Inside each hip of a walking robot, a fixed rail carriage guides the arm that tilts the shank. We need the piece that carries this carriage on top of the hip's mast: six a year, dry indoor use.

Datum: the mast's axis, at the upper face of the guide box's floor.
- The box is 22 mm wide inside. Its floor is 1.5 mm thick, stands on the mast, and is open over the mast's bore and from there to the front.
- The mast is a tube with a 28 × 13 mm bore, the long side lengthwise.
- Two M3 bolts come up through the mast, 9 mm fore and aft of the axis, and end 0.4 mm below the datum. They must clamp the floor to the mast.
- The carriage's mounting face is 5 mm up and looks down. It has four M3 threads, 3 mm deep, 10 mm apart lengthwise and 15 across, centred 3 mm forward.
- Load when the arm's own drive stalls: 150 N up or down, 46 mm forward.
- The box's side walls must be held too.

The bolts stop just under the floor's upper face, so the thread has to reach down to them. I mill a 5 mm plate, 30 × 21.9 mm, with a spigot of 27.9 × 12.9 mm that goes 5.5 mm down, through the floor and 4 mm into the mast. The M3 threads run right through both and engage 5.1 mm of each bolt. The spigot also locates mast and box on each other, except that the box could slip back, as its floor is open to the front; there the bolts' clamping and the side screws hold it. The load is worst upward, when it tips the plate over its rear edge, 15 mm behind the axis and 24 mm from the front bolt: 150 N × 61 mm / 24 mm puts about 380 N on that bolt, which suits 6061-T6 threads.

The carriage's threads open downward, so its screws must come from below. Pockets 6 mm wide, open to the sides, leave 2.5 mm under the carriage for the heads to pull on, and an M3 × 5 then enters its thread by 2.5 mm of the 3 available. One M2 thread in each side holds the box's walls. There is an 8 mm hole through the middle.

The model, in build123d:

```python
"""Saddle. Lies on the box's floor, which is z = 0, with a spigot in the mast, and carries the carriage."""

from build123d import *

CLEAR = {2: 2.4, 3: 3.4}  # clearance holes, ISO 273 medium
PITCH = {2: 0.4, 3: 0.5}  # ISO metric coarse
EDGE = 0.3  # lead-in on the spigot
MAST_X = 75
TUBE_L, TUBE_W, TUBE_T, TUBE_PLAY = 30, 15, 1, 0.1
BORE_L, BORE_W = TUBE_L - 2 * TUBE_T, TUBE_W - 2 * TUBE_T
TIE_X = 9
BLOCK_R = 1.5
SADDLE_T, SADDLE_SPIGOT, SADDLE_R, SADDLE_HOLE, SADDLE_SEAT, SADDLE_POCKET = 5, 5.5, 2.5, 8, 2.5, 6
SADDLE_THREAD, SADDLE_PILOT = 5.2, 6  # for the box screws
BOX_W = 25
BOX_T = 1.5
BOX_BORE = BOX_W - 2 * BOX_T
CARRIAGE_X = 78
CARRIAGE_PITCH = (10, 15)
SIDES = (1, -1)
TIE_HOLES = [(s * TIE_X, 0) for s in SIDES]
CARRIAGE_HOLES = [(s * CARRIAGE_PITCH[0] / 2, t * CARRIAGE_PITCH[1] / 2) for s in SIDES for t in SIDES]
BLOCK_L, BLOCK_H = BORE_L - TUBE_PLAY, BORE_W - TUBE_PLAY
SADDLE_W, SADDLE_X = BOX_BORE - TUBE_PLAY, CARRIAGE_X - MAST_X
SADDLE_HOLES = [(SADDLE_X + x, y) for x, y in CARRIAGE_HOLES]


def facing(x, y, z, normal, across=None):
    """A place whose z points along normal."""
    return Location(Plane((x, y, z), across or ((0, 1, 0) if normal[0] else (1, 0, 0)), normal))


def either_side(x, y, z):
    """Two places that face out, y to each side of the leg's middle."""
    return [facing(x, s * y, z, (0, s, 0)) for s in SIDES]


with BuildPart() as saddle:
    with BuildSketch():
        RectangleRounded(BLOCK_L, BLOCK_H, SADDLE_R)
    extrude(amount=-SADDLE_SPIGOT)
    chamfer(saddle.edges().group_by(Axis.Z)[0], EDGE)
    with BuildSketch():
        RectangleRounded(TUBE_L, SADDLE_W, BLOCK_R)
    extrude(amount=SADDLE_T)
    with BuildSketch(Plane.XY.offset(SADDLE_T - SADDLE_SEAT)):  # open pockets for the carriage screws' heads
        with Locations(*[(x, 1.5 * y) for x, y in SADDLE_HOLES]):
            SlotCenterToCenter(CARRIAGE_PITCH[1] / 2, SADDLE_POCKET, rotation=90)
    extrude(amount=-SADDLE_T - SADDLE_SPIGOT, mode=Mode.SUBTRACT)
    Hole(SADDLE_HOLE / 2)
    with Locations(*SADDLE_HOLES):
        Hole(CLEAR[3] / 2)
    with Locations(*TIE_HOLES):
        Hole(3 / 2)
    with Locations(*either_side(SADDLE_X, SADDLE_W / 2, SADDLE_T / 2)):
        Hole(2 / 2, SADDLE_THREAD)
        Hole((2 - PITCH[2]) / 2, SADDLE_PILOT)

result = saddle.part
```
